Cables of a welding robot meet in plugs on the side of its elbow. They need a lid that keeps out grinding dust and takes knocks. 200 a year.

Datum: the elbow axis, x forward, y to the robot's left, z up. The faced seat lies at y = −90, looks to the right and is bounded by tangents round four circles: (162, 78) of 43 mm radius, and (207, 108), (207, 242) and (146, 242) of 35 mm. M4 threads are at (139, 55), (204, 73), (231, 140), (231, 215), (198, 266), (130, 259), (124, 195) and (127, 128); the last three go right through a ledge only 8 mm thick. A rubber gasket, 1.5 mm thick, lies on the seat and works at 1.2 mm.

Plugs and cables, some of them at 220 V, stand up to 31 mm off the seat. An M32 conduit gland enters from outside at (176, 226), and its lock nut needs a circle of 42 mm inside. The conduit tugs at it whenever the arm moves.

I cast a dish in A356. At this volume a sand pattern is cheap, and 4 mm walls stand up to knocks and hold the gland. The outline follows the seat, about 1 mm inside it.

It rises about 42 mm above the seat, which leaves 38 mm inside for the 31 mm of plugs. The outer edge has a 21 mm radius, so the lid glances off things instead of catching. Walls have 2° of draft.

The gasket needs even pressure. Eight screws, 61 to 75 mm apart, stand in 14 mm bosses along the wall, and the rim is faced after casting. The heads are sunk 25 mm, which leaves 15.8 mm of boss below them. An M4 × 25 then passes the gasket and uses the 8 mm of thread that the shallow holes offer.

The gland has a plain 32.5 mm hole through the flat top. One of 32 mm would be no wider than the thread, and paint would close it. The finished lid is painted, but the floors of the eight counterbores stay bare. The lid lies on rubber over 220 V plugs, and only its screws earth it.

CAD program (CadQuery, mm):

```python
"""Elbow cover."""

import math
import cadquery as cq


def polar(r, angle, at=(0, 0)):
    return at[0] + r * math.cos(math.radians(angle)), at[1] + r * math.sin(math.radians(angle))


def inset(outline, by):
    return [(u, v, r - by) for u, v, r in outline]


CLEAR = {3: 3.4, 4: 4.5, 5: 5.5, 6: 6.6, 8: 9, 10: 11, 12: 13.5, 16: 18}  # ISO 273 medium, but for M16, which has 17.5 there
DRAFT = 1.5
SIDE_COVER, SIDE_COVER_TOP = [(162, 78, 42), (207, 108, 34), (207, 242, 34), (146, 242, 34)], -132
SIDE_FACE = -90
SIDE_BOX_SPOTS, LEDGE_SPOTS = [(139, 55), (204, 73), (231, 140), (231, 215), (198, 266)], [(130, 259), (124, 195), (127, 128)]
SIDE_COVER_SPOTS = SIDE_BOX_SPOTS + LEDGE_SPOTS
GASKET_GAP = 1.2
GLAND_AT = (176, 226)
COVER_WALL, COVER_BOSS, COVER_GRIP, RIM_STOCK = 4, 14, 8, 2


def pad(outline, start, end, edge, draft):
    """An outline extruded along -y, drafted toward its end and rounded there."""
    pairs = list(zip(outline, outline[1:] + outline[:1]))
    normals = [math.degrees(math.atan2(b[1] - a[1], b[0] - a[0]) - math.acos((a[2] - b[2]) / math.dist(a[:2], b[:2]))) for a, b in pairs]
    solid = cq.Workplane("XZ", origin=(0, start, 0))
    for k, ((u, v, r), before, after) in enumerate(zip(outline, normals[-1:] + normals, normals)):
        swing = (after - before) % 360
        first, middle, last = (polar(r, before + swing * i / 2, (u, v)) for i in range(3))
        solid = solid.lineTo(*first) if k else solid.moveTo(*first)
        solid = solid.threePointArc(middle, last)
    return solid.close().extrude(start - end, taper=draft).faces("<Y").edges().fillet(edge)


level = SIDE_FACE - GASKET_GAP
rim = level + RIM_STOCK
edge = 21
height = level - SIDE_COVER_TOP
grip = max(COVER_GRIP, height - edge - 4)

# The room in the dish, less the screw bosses along its wall
boss_end = rim + 3
boss_height = boss_end - SIDE_COVER_TOP
boss = cq.Solid.makeCone(COVER_BOSS / 2, COVER_BOSS / 2 + boss_height * math.tan(math.radians(DRAFT)), boss_height)
bosses = (
    cq.Workplane("XZ", origin=(0, boss_end, 0))
    .pushPoints(SIDE_COVER_SPOTS)
    .eachpoint(lambda loc: boss.moved(loc), useLocalCoordinates=True)
)
room = pad(inset(SIDE_COVER, COVER_WALL), rim, SIDE_COVER_TOP + COVER_WALL, edge - COVER_WALL, 2).cut(bosses)

# The stock that is milled off the rim
stock = cq.Workplane("XZ", origin=(176, level, 156)).rect(200, 300).extrude(-(RIM_STOCK + 0.5))

top = cq.Workplane("XZ", origin=(0, SIDE_COVER_TOP, 0))
result = (
    pad(SIDE_COVER, rim, SIDE_COVER_TOP, edge, 2)
    .cut(room)
    .cut(stock)
    .copyWorkplane(top)
    .pushPoints(SIDE_COVER_SPOTS)
    .cboreHole(CLEAR[4], 8.5, height - grip)
    .copyWorkplane(top)
    .pushPoints([GLAND_AT])
    .hole(32.5, COVER_WALL + 2)  # lets the gland's M32 thread through after painting
)
```
